- This piece spans the two lower rear stays of a bicycle, just behind the bottom bracket, and carries the front end of the rear mudguard.
- Distances are from the rear axle, along the stays' plane.
- Stays: 19.05 mm round tubes. Their centre lines run from 38 mm off the midplane at 364 mm to 22.5 mm off it at 428 mm.
- Mudguard: its outside lies at 378 mm and must rest against this piece. An M5 screw comes through it on the midplane, pointing forward, and needs a nut that a spanner can reach.
- The bracket shell begins at 486 mm.
- Load: part of a 0.3 kg mudguard, shaken by rough paving.
- Wet and muddy place; 50,000 a year.

The load is small, so the form follows the joints. A 12.7 x 1.5 mm tube in S355 welds to the stays like the dropouts. Its rear side touches the mudguard at 378 mm, which puts its centre at 384.35 mm.

There the stays' centre lines are 33 mm off the midplane and lean in by 13.6 degrees. The tube is sawn to 60 mm, and each end is mitred with a 19.05 mm cutter set to that lean, so it beds on the stay all round.

A 5.5 mm hole goes through both walls at the middle. The M5 screw passes right through and takes its nut on the front side, toward the open space before the bracket. A thread in the 1.5 mm wall would have hardly two turns at M5's 0.8 mm pitch.

CAD program (CadQuery, mm):

```python
"""Chain stay bridge.

The origin is the tube's middle, 384.35 mm from the rear axle; x points to the bottom bracket, z along the tube.
"""

from math import atan2, cos, sin, tan
import cadquery as cq

WALL = 1.5
CHAIN_STAY_D, BRIDGE_D = 19.05, 12.7
REAR_GUARD = (378, -9, 162)
BRIDGE_R = REAR_GUARD[0] + BRIDGE_D / 2
CHAIN_STAY_PATH = [(38, 364), (22.5, 428)]  # the stretch of the stay's centre line that the bridge meets

# The stay's lean, and how far its centre line is off the midplane at the bridge; in these lines x is off the midplane and z from the rear axle
(x0, z0), (x1, z1) = CHAIN_STAY_PATH
lean = atan2(x1 - x0, z1 - z0)
reach = x0 + tan(lean) * (BRIDGE_R - z0)
half = 30

result = (
    cq.Workplane("XY", origin=(0, 0, -half))
    .circle(BRIDGE_D / 2)
    .circle(BRIDGE_D / 2 - WALL)
    .extrude(2 * half)
)

# The two mitres and the mudguard's screw hole; x runs along the stays
for side in (1, -1):
    stay = cq.Plane(origin=(0, 0, side * reach), xDir=(0, 1, 0), normal=(cos(lean), 0, side * sin(lean)))
    result = result.cut(cq.Workplane(stay).circle(CHAIN_STAY_D / 2).extrude(10, both=True))

result = result.cut(cq.Workplane("YZ").circle(5.5 / 2).extrude(8, both=True))
```
